To cool its chamber, a dryer sends 4.4 g/s of liquid CO2 at about 60 bar from a solenoid valve to a 0.4 mm restrictor on the chamber, and the tube between them must deliver it still liquid and be able to hold 207 bar. The sockets are twin-ferrule, for 3.2 mm tube, 12 mm deep and open downward, with the restrictor's floor 40 mm right, 294 mm to the front and 1 mm above the solenoid's. Measured from the latter, a 14 mm coolant hose hangs upright 18 mm to the right and 266 mm in front, and a tube crosses 83 mm in front with its underside 19.6 mm down; the yearly need is 40.

The restrictor should take the pressure drop, and the tube almost none, or the CO2 would start to boil on the way. With a 1.8 mm bore the liquid moves at 2.2 m/s and loses about 0.025 x 385 / 1.8 x 800 x 2.2² / 2 = 10 kPa, only 0.1 bar of 60. A larger tube would gain nothing.

The coolant hose hangs between the two sockets. I bring the tube forward on its left, step 40 mm across behind it and go on along its right side, with 13 mm clear at both places. All this lies 33 mm below the datum, 11.8 mm under the tube that crosses.

Both ends turn up, so the tube is fitted from below in one push. Each keeps more than 11 mm straight between nut and bend.

At 207 bar the 0.7 mm wall sees 20.7 x 3.2 / (2 x 0.7) = 47 MPa, a quarter of the yield of annealed 316L. That steel also takes the four 9.5 mm bends cold and does not rust under frost and dew.

The part in build123d (millimetres):

```python
"""Cool tube."""

import math
from build123d import *

UP, DOWN, LEFT, RIGHT, FRONT, REAR = (0, 0, 1), (0, 0, -1), (-1, 0, 0), (1, 0, 0), (0, -1, 0), (0, 1, 0)
ORIGIN = (0, 0, 0)
SIDES = (-1, 1)


def at(origin, z=UP, x=None):
    """The place of a piece whose own z and x point along z and x."""
    return Location(Plane(origin, x_dir=x, z_dir=z))


def polar(radius, angle, z=0):
    return (radius * math.cos(math.radians(angle)), radius * math.sin(math.radians(angle)), z)


def radial(radius, angle, z):
    """A place on an upright cylinder: z outward, x downward."""
    return at(polar(radius, angle, z), polar(1, angle), DOWN)


def point(place, x=0, y=0, z=0):
    return tuple(round(v, 4) for v in (place * Pos(x, y, z)).position)


FRAME_X = 203
PANEL_T = 2
HOOD_Y = 370
HOOD_T = 12
DECK_Z = 927
SLOPE, FOOT_Y = 34, -8
SERVICE_Z, INLET_Y, COOL_EXHAUST_Y, VENT_EXHAUST_Y = 855, 52, 204, 298
SAFETY_X, SAFETY_Z = (-168, 105, 140), 902  # rear outlets of the bursting disc, the relief valve and the condenser's relief
DECK_Y = -190
DECK_T = 5
DECK = Pos(0, DECK_Y, DECK_Z)
METERING_X, METERING_PITCH = 158, 95
METERING_OUTLET_Z = -27
METERING_BODY = 30
METERING_INLET_Z = -56
METERING = [DECK * at((METERING_X, k * METERING_PITCH, -DECK_T), UP, LEFT) for k in (-1, 0, 1)]  # fill, bleed, purge
CONSOLE = Pos(0, FOOT_Y, DECK_Z) * Rot(SLOPE, 0, 0)
GAUGE_X = 131
GAUGE_Y = 121
GAUGE_DEPTH = 30
GAUGE_STEM = 24
BEZEL_GAP = 1.3
GAUGES = [CONSOLE * Pos(x * GAUGE_X, GAUGE_Y, BEZEL_GAP) for x in SIDES]
CHAMBER_X = -38
CHAMBER_H = 76
CHAMBER = DECK * Pos(CHAMBER_X, 0)
OUTLET_X = 21
PORT_Z = -19
PORT_FACE = 87
FILL_ANGLE = 300
DISC_ANGLE = 136
RELIEF_ANGLE = 46
FILL_FACE, FILL_SWIRL = 85, 20  # the inlet is slanted, so that the liquid circles the holder
FILL_PORT = at(polar(FILL_FACE, FILL_ANGLE, PORT_Z), polar(1, FILL_ANGLE + FILL_SWIRL), DOWN)
CHILL_X = 34
CHILL_Z = -62
CHILL_FACE = 72
ADAPTER_L = 20  # brings the passage's elbows out to where they can turn
UNDERSIDE = CHAMBER * Pos(0, 0, -CHAMBER_H)
DISC, RELIEF = [CHAMBER * radial(PORT_FACE, angle, PORT_Z) for angle in (DISC_ANGLE, RELIEF_ANGLE)]
DISC_L = 40
TUBE_D, BIG_TUBE_D = 3.2, 6  # 1/8 inch and 6 mm tube
TUBE_WALL, TUBE_BEND = {TUBE_D: 0.7, BIG_TUBE_D: 1}, {TUBE_D: 9.5, BIG_TUBE_D: 15}
SOCKET = {TUBE_D: 12, BIG_TUBE_D: 15}
SOCKET_FLOOR = 10
ELBOW_REACH = 18
INLINE_L, TEE_L, TEE_BRANCH, STUB_L = 36, 30, 14, 23
RELIEF_L = 54
VALVE_RAIL_Y = 250
VALVE_RAIL_Z = 852
SOLENOID_X = (-112, 60, CHAMBER_X - OUTLET_X, CHAMBER_X + OUTLET_X)  # cool, fill, bleed, purge
SOLENOID_L = 36
SOLENOID_PORT_Z = 12
SOLENOIDS = [Pos(x, VALVE_RAIL_Y, VALVE_RAIL_Z) for x in SOLENOID_X]
PORT_PLATE_X = 180
INLET_BARREL = 8  # the filter's bulkhead reaches this far behind the port plate
CONDENSER_H = 182
CONDENSER_Z = 570
CONDENSER_TOP_H = 12
CONDENSER_BOTTOM_H = 33
SUMP_SEAT = 8
COUPLING_L = 16
COUPLING_PROUD = 6
CONDENSER_X, CONDENSER_Y = 118, -274
CONDENSER = Pos(CONDENSER_X, CONDENSER_Y, CONDENSER_Z)
CONDENSER_LID = CONDENSER * Pos(0, 0, CONDENSER_H + CONDENSER_TOP_H)
CONDENSER_INLETS, CONDENSER_SAFETY, CONDENSER_VENT = ((-18, 14), (-2, -24)), (12, 14), (42, 0)  # bleed and purge come in
DRAIN_Y = -222
DRAIN_VALVE_Z = 474
DRAIN_BODY = 32
DRAIN_VALVE = at((FRAME_X - PANEL_T, DRAIN_Y, DRAIN_VALVE_Z), RIGHT, DOWN)
FILL_ELBOW = CHAMBER * FILL_PORT
STUBS = [DISC * Pos(0, 0, DISC_L), RELIEF * Pos(0, 0, RELIEF_L)]
UNIONS = [place * Pos(0, 0, STUB_L) for place in STUBS]  # they pull off their stubs without turning, and disc holder and relief valve then unscrew under the deck
CHILL_INLET, CHILL_OUTLET = [CHAMBER * at((s * CHILL_X, CHILL_FACE, CHILL_Z), REAR, DOWN) for s in SIDES]
CHILL_ELBOWS = [place * Pos(0, 0, ADAPTER_L) for place in (CHILL_INLET, CHILL_OUTLET)]
FLOOR_OUTLETS = [UNDERSIDE * at((s * OUTLET_X, 0, 0), DOWN) for s in SIDES]
METERING_OUTLETS = [place * at((METERING_BODY / 2, 0, METERING_OUTLET_Z), RIGHT, DOWN) for place in METERING]
GAUGE_TEE = METERING_OUTLETS[0] * Pos(0, 0, INLINE_L)  # behind the fill's check valve, where only clean CO2 enters the gauge's tube
METERING_ELBOWS = [GAUGE_TEE * Pos(0, 0, TEE_L), METERING_OUTLETS[1] * Pos(0, 0, INLINE_L)]
SOLENOID_OUTLETS = [place * at((0, -SOLENOID_L / 2, SOLENOID_PORT_Z), FRONT, DOWN) for place in SOLENOIDS]
CHECKS = [*METERING_OUTLETS[:2], SOLENOID_OUTLETS[3]]  # the purge's lies ahead of its needle, where the CO2 is still liquid
SOLENOID_ELBOWS = [*SOLENOID_OUTLETS[:3], CHECKS[2] * Pos(0, 0, INLINE_L)]
SOLENOID_INLETS = [place * at((0, SOLENOID_L / 2, SOLENOID_PORT_Z), REAR, DOWN) for place in SOLENOIDS]
SOLENOID_FEEDS = [place * Pos(0, 0, z) for place, z in zip(SOLENOID_INLETS, (0, TEE_L, INLINE_L, INLINE_L))]
BULKHEADS = [at((PORT_PLATE_X, y, SERVICE_Z), LEFT, DOWN) for y in (INLET_Y, COOL_EXHAUST_Y, VENT_EXHAUST_Y)]
INLET_ELBOW = BULKHEADS[0] * Pos(0, 0, INLET_BARREL)
SAFETY_OUTLETS = [at((x, HOOD_Y - HOOD_T, SAFETY_Z), FRONT, DOWN) for x in SAFETY_X]
COUPLINGS = [
    *[CONDENSER_LID * Pos(*xy, COUPLING_PROUD) for xy in (*CONDENSER_INLETS, CONDENSER_SAFETY, CONDENSER_VENT)],
    CONDENSER * at((0, 0, SUMP_SEAT - CONDENSER_BOTTOM_H - COUPLING_L), DOWN),
]
CONDENSER_RELIEF = COUPLINGS[2]
CONDENSER_PORTS = [*COUPLINGS[:2], CONDENSER_RELIEF * Pos(0, 0, INLINE_L)]
SUMP_PORTS = [COUPLINGS[4], DRAIN_VALVE * at((0, 0, -DRAIN_BODY), DOWN)]


def socket(place, reach=ELBOW_REACH):
    """The floor of an elbow's tube socket."""
    return point(place, SOCKET_FLOOR, 0, reach)


def tube_run(start, end, z, *turns):
    """Corners of a tube that leaves both sockets upright and runs at height z; each turn gives the new x or y."""
    corners = [start, (start[0], start[1], z)]
    for axis, value in turns:
        x, y, _ = corners[-1]
        corners.append((value, y, z) if axis == "x" else (x, value, z))
    return [*corners, (end[0], end[1], z), end]


LEVEL = (858, 847, 836, 827, 821, 815, 809)
FEED, LEAVE, CHILL, METERED, SAFETY = ([socket(p) for p in places] for places in (SOLENOID_FEEDS, SOLENOID_ELBOWS, CHILL_ELBOWS, METERING_ELBOWS, SAFETY_OUTLETS))
NEEDLE = [point(place, z=METERING_INLET_Z + SOCKET[TUBE_D]) for place in METERING]
FLOOR, TRAP, SUMP = ([point(p, z=SOCKET_FLOOR) for p in places] for places in (FLOOR_OUTLETS, CONDENSER_PORTS, SUMP_PORTS))
SUPPLY_TEE = socket(SOLENOID_INLETS[1], TEE_BRANCH)
GAUGE_SOCKET, GAUGE_KNEE = [point(GAUGES[0], z=-GAUGE_DEPTH - GAUGE_STEM + z) for z in (SOCKET[TUBE_D], -16)]
GAUGE_BRANCH, GAUGE_LANE_X = socket(GAUGE_TEE, TEE_BRANCH), 40
TUBES = {
    "Condenser relief tube": tube_run(TRAP[2], SAFETY[2], LEVEL[0]),
    "Chamber fill tube": tube_run(METERED[0], socket(FILL_ELBOW), LEVEL[0]),
    "Bleed exhaust tube": tube_run(METERED[1], TRAP[0], LEVEL[1]),
    "Purge exhaust tube": [*[point(METERING_OUTLETS[2], z=z) for z in (SOCKET_FLOOR, 46)], (*TRAP[1][:2], LEVEL[3]), TRAP[1]],  # dry ice from the needle falls to the condenser past no valve or elbow
    "Relief tube": tube_run(socket(UNIONS[1], SOCKET_FLOOR), SAFETY[1], LEVEL[2]),
    "Disc tube": tube_run(socket(UNIONS[0], SOCKET_FLOOR), SAFETY[0], LEVEL[2]),
    "Gauge tube": [GAUGE_BRANCH, *[(*xy, LEVEL[2]) for xy in (GAUGE_BRANCH[:2], (GAUGE_LANE_X, GAUGE_KNEE[1]), GAUGE_KNEE[:2])], GAUGE_KNEE, GAUGE_SOCKET],
    "Purge tube": tube_run(LEAVE[3], NEEDLE[2], LEVEL[3], ("x", 140), ("y", -20)),
    "Bleed tube": tube_run(LEAVE[2], NEEDLE[1], LEVEL[3], ("y", 150), ("x", 130), ("y", NEEDLE[1][1])),
    "Link tube": tube_run(FEED[1], FEED[0], LEVEL[3], ("x", FEED[0][0])),
    "Fill tube": tube_run(LEAVE[1], NEEDLE[0], LEVEL[4], ("y", -240), ("x", METERING_X)),
    "Cool tube": tube_run(LEAVE[0], CHILL[0], LEVEL[4], ("y", -30), ("x", CHILL[0][0])),
    "Supply tube": tube_run(socket(INLET_ELBOW), SUPPLY_TEE, LEVEL[5], ("x", 110), ("y", SUPPLY_TEE[1])),
    "Bleed feed tube": tube_run(FLOOR[0], FEED[2], LEVEL[6]),
    "Purge feed tube": tube_run(FLOOR[1], FEED[3], LEVEL[6]),
    "Cool exhaust tube": tube_run(CHILL[1], socket(BULKHEADS[1]), LEVEL[6], ("y", COOL_EXHAUST_Y)),
    "Sump tube": [SUMP[0], (CONDENSER_X, CONDENSER_Y, DRAIN_VALVE_Z), (CONDENSER_X, DRAIN_Y, DRAIN_VALVE_Z), SUMP[1]],
}
BIG_TUBES = ("Condenser relief tube", "Bleed exhaust tube", "Purge exhaust tube", "Relief tube", "Disc tube", "Sump tube")
TUBE_SIZE = {name: BIG_TUBE_D if name in BIG_TUBES else TUBE_D for name in TUBES}


def pipe(corners, d, inside, radius):
    """A bent tube or hose, its origin at the first corner."""
    corners = [Vector(corner) - Vector(corners[0]) for corner in corners]
    with BuildPart() as part:
        with BuildLine() as path:
            FilletPolyline(*corners, radius=radius)
        with BuildSketch(Plane(ORIGIN, z_dir=corners[1])):
            Circle(d / 2)
            Circle(inside / 2, mode=Mode.SUBTRACT)
        sweep(path=path.wire())
    return part.part


name = "Cool tube"

d = TUBE_SIZE[name]

result = pipe(TUBES[name], d, d - 2 * TUBE_WALL[d], TUBE_BEND[d])
```
